This is the swinging half of a hinged hand clamp for KF50 vacuum joints. The two flanges are 75 mm across, with rims 3 mm thick and backs sloping at 15° down to a 55 mm tube, and 3.9 mm apart when tight. Taking the joint's centre as datum and x toward this half, it hangs on a 4 mm pin at x = 9, y = 52 mm, in a link 2.5 mm thick and 10 mm wide. At y = -54 mm an M5 bolt, pivoted in the other half, swings in from the side; its washer, 10 mm across, bears at x = 13 mm with up to 2 kN. The half must swing clear of the flanges without lifting off its pin. Forty a year, opened several times a week, in a dry laboratory.

The flanges' sloping backs do the work: a groove with 15° flanks turns the bolt's pull into squeeze along the tube. It is 9.9 mm wide at the flange's rim, and its root lies 2.25 mm outside the rim, so the flanks bear and the root never does.

Near the parting line a full half circle would hook behind the flanges and could not swing off. The lips are therefore cut back to x = 9 mm, and the groove grips only beyond that. The half itself ends at x = 1.25 mm, so that it cannot meet its partner before the joint is tight.

The hinge end has a 2.7 mm slot for the link and a hole that grips the pin. The other end is a fork, open outward and 5.3 mm wide, so the bolt swings out once its nut is slack.

It is milled from 6061 plate 20 mm thick, with the groove turned. The outside is 94 mm across, which leaves 7.25 mm behind the groove.

The part in OpenSCAD (millimetres):

```openscad
// Tube fork jaw.

$fn = 240;

PIN_PRESS = 0.02;
EDGE = 1;
RIM = 3;
TAPER = 15;
WEB = 3.9;

// KF50 flange
kf_d = 75;

// Tube clamp
d = 94;
t = 20;
bore = 58;
pin = 4;
hinge_x = 9;
hinge_y = 52;
knuckle = 7;
link_floor = 44;
bolt_y = 54;
lug_end = 60;

JAW_GAP = 2.5;
JAW_FILLET = 3.5;
GROOVE_ROOM = 4.5;
LIP_ROOM = 3;
LUG_X = 13;
LINK_SLOT = 2.7;
BOLT_SLOT = 5.3;
EYE_ROOM = 5;

eps = 0.01;

// Height of a KF flange's 15 degree back over its face.
function kf_back(r) = RIM + (kf_d / 2 - r) * tan(TAPER);

// Fillet between the rim of the jaw and an upright edge at x.
module rim_fillet(x) {
    cx = x + JAW_FILLET;
    cy = sqrt(pow(d / 2 + JAW_FILLET, 2) - cx * cx);
    difference() {
        polygon([[0, 0], [cx, cy], [x, cy]]);
        translate([cx, cy]) circle(JAW_FILLET);
    }
}

module jaw_plan() {
    difference() {
        intersection() {
            union() {
                circle(d / 2);
                // bolt lug
                offset(r = EDGE) offset(delta = -EDGE)
                    translate([JAW_GAP / 2, -lug_end])
                        square([LUG_X - JAW_GAP / 2, lug_end]);
                // hinge knuckle
                hull()
                    for (y = [0, hinge_y])
                        translate([hinge_x, y]) circle(knuckle);
                square([hinge_x, hinge_y - 2]);
                rim_fillet(hinge_x + knuckle);
                mirror([0, 1]) rim_fillet(LUG_X);
            }
            translate([JAW_GAP / 2, -d]) square(2 * d);
        }
        // the lips stop short, to swing clear of the flanges
        offset(r = JAW_FILLET)
            square([2 * (hinge_x - JAW_FILLET),
                    kf_d + LIP_ROOM - 2 * JAW_FILLET], center = true);
        circle(bore / 2);
    }
}

// Radius and half width just inside the bore, and at the root.
module jaw_groove() {
    r_bore = bore / 2 - 1;
    r_root = (kf_d + GROOVE_ROOM) / 2;
    mouth = WEB / 2 + kf_back(r_bore);
    root = WEB / 2 + kf_back(r_root);
    rotate_extrude()
        polygon([[r_bore, -mouth], [r_root, -root], [r_root, root], [r_bore, mouth]]);
}

difference() {
    linear_extrude(height = t, center = true) jaw_plan();
    jaw_groove();
    // link slot
    translate([-d / 2, link_floor, -LINK_SLOT / 2])
        cube([d, d, LINK_SLOT]);
    // bolt slot
    translate([-d / 2, EYE_ROOM - bolt_y - d, -BOLT_SLOT / 2])
        cube([d, d, BOLT_SLOT]);
    // hinge pin
    translate([hinge_x, hinge_y, 0])
        cylinder(h = t + 2 * eps, r = (pin - PIN_PRESS) / 2, center = true);
}
```
